When pilot oil arrives, this small spool must push a valve ball off its seat. It slides in a 9 mm bore; from that bore's floor (z = 0), a 5 mm passage leads 11 mm down to the seat, with the ball's near side at z = -9.4 mm. A 6 mm stem that reaches in from the open end to z = 4.5 mm is its rest stop, and the floor ends its 3 mm travel. Oil must flow past it in the passage. The ball is held by up to 6 MPa on 5 mm and a spring of about 8 N when lifted; the pilot has up to 4 MPa. All this turns at 7,000 rpm, with the floor 13.5 mm out from the rotor's middle plane and the open end farther out, so spinning throws the spool away from the ball. 6,000 are used yearly.

A light spool is worth most here, because its weight works against the pilot. The 8 mm head is hollowed by a cup 7 mm wide and 6.5 mm deep, which also takes the stop's stem. That cuts the throw at 7,000 rpm from about 45 N to 23 N, or about 20 N with the oil's buoyancy. The pilot gives 4 × 63.6 = 254 N, against 118 N on the loaded ball plus spring and throw.

The pin is 12 mm long, so at rest its tip stands 0.4 mm short of the ball, and full travel lifts the ball 2.6 mm. At 2.5 mm diameter it leaves 14.7 mm² of the passage for oil.

The head is 8.98 mm, for 0.02 mm of play, and two shallow grooves even out the pressure round it. It is turned from 100Cr6 bar, hardened to 60 HRC and ground centreless.

CAD program (build123d, mm):

```python
"""Pilot spool. Here z = 0 is the pin's tip, which at rest stands at z = -9 mm from the bore's floor; SPOOL_FLOOR and SPOOL_TIP count from the valve housing's inner end."""

from build123d import *

BREAK, CHAMFER = 0.3, 0.5
SPOOL_D, SPOOL_PLAY, SPOOL_FLOOR, SPOOL_TRAVEL, SPOOL_HEAD, SPOOL_CUP_D, SPOOL_CUP = 9, 0.02, 27.5, 3, 8, 7, 6.5
SPOOL_PIN_D, SPOOL_TIP, SPOOL_GROOVE_D, SPOOL_GROOVE_W, SPOOL_GROOVE_PITCH = 2.5, 18.5, 8.6, 1, 3


def contours(outside, inside):
    """Both sides of a turned piece as (diameter, z) from rear to front. A corner's third value is its chamfer: one size, or (before, after)."""
    ring = [*outside, *((*c[:2], *(s[::-1] if isinstance(s, tuple) else s for s in c[2:])) for c in inside[::-1])]
    points = [Vector(c[0] / 2, c[1]) for c in ring]
    sides = [], []
    for k, (corner, here) in enumerate(zip(ring, points)):
        cut = [here]
        if len(corner) > 2:
            sizes = corner[2] if isinstance(corner[2], tuple) else (corner[2], corner[2])
            cut = [here + (to - here).normalized() * size for to, size in zip((points[k - 1], points[(k + 1) % len(ring)]), sizes)]
        sides[k >= len(outside)].extend((2 * p.X, p.Y) for p in cut)
    return sides[0], sides[1][::-1]


def half_section(outside, inside, outer=(), inner=(), roots=()):
    """The sketch that is turned about z, with its outer and inner grooves as (root diameter, middle, width) and its fillets as (diameter, z, radius)."""
    skin, bore = contours(outside, inside)
    with BuildSketch(Plane.XZ) as sketch:
        Polygon(*[(d / 2, z) for d, z in skin + bore[::-1]], align=None)
        for d, z, radius in roots:
            fillet(corners_at(sketch, (d / 2, z)), radius)
        for grooves, side in ((outer, Align.MIN), (inner, Align.MAX)):
            for root, middle, width in grooves:
                with Locations((root / 2, middle)):
                    Rectangle(root, width, align=(side, Align.CENTER), mode=Mode.SUBTRACT)
    return sketch.sketch


def corners_at(sketch, *places):
    return [v for v in sketch.vertices() if any((Vector(v) - Vector(p)).length < 1e-6 for p in places)]


SPOOL_PIN_L = SPOOL_FLOOR + SPOOL_TRAVEL - SPOOL_TIP
SPOOL_L = SPOOL_PIN_L + SPOOL_HEAD
SPOOL_OUTSIDE = [(SPOOL_PIN_D, 0, BREAK), (SPOOL_PIN_D, SPOOL_PIN_L, CHAMFER), (SPOOL_D - SPOOL_PLAY, SPOOL_PIN_L, CHAMFER), (SPOOL_D - SPOOL_PLAY, SPOOL_L, 0.2)]
SPOOL_INSIDE = [(0, 0), (0, SPOOL_L - SPOOL_CUP), (SPOOL_CUP_D, SPOOL_L - SPOOL_CUP), (SPOOL_CUP_D, SPOOL_L, 0.2)]
SPOOL_GROOVES = [(SPOOL_GROOVE_D, SPOOL_PIN_L + (SPOOL_HEAD + k * SPOOL_GROOVE_PITCH) / 2, SPOOL_GROOVE_W) for k in (-1, 1)]  # even out the pressure round it

with BuildPart() as part:
    revolve(half_section(SPOOL_OUTSIDE, SPOOL_INSIDE, SPOOL_GROOVES), axis=Axis.Z)

result = part.part
```
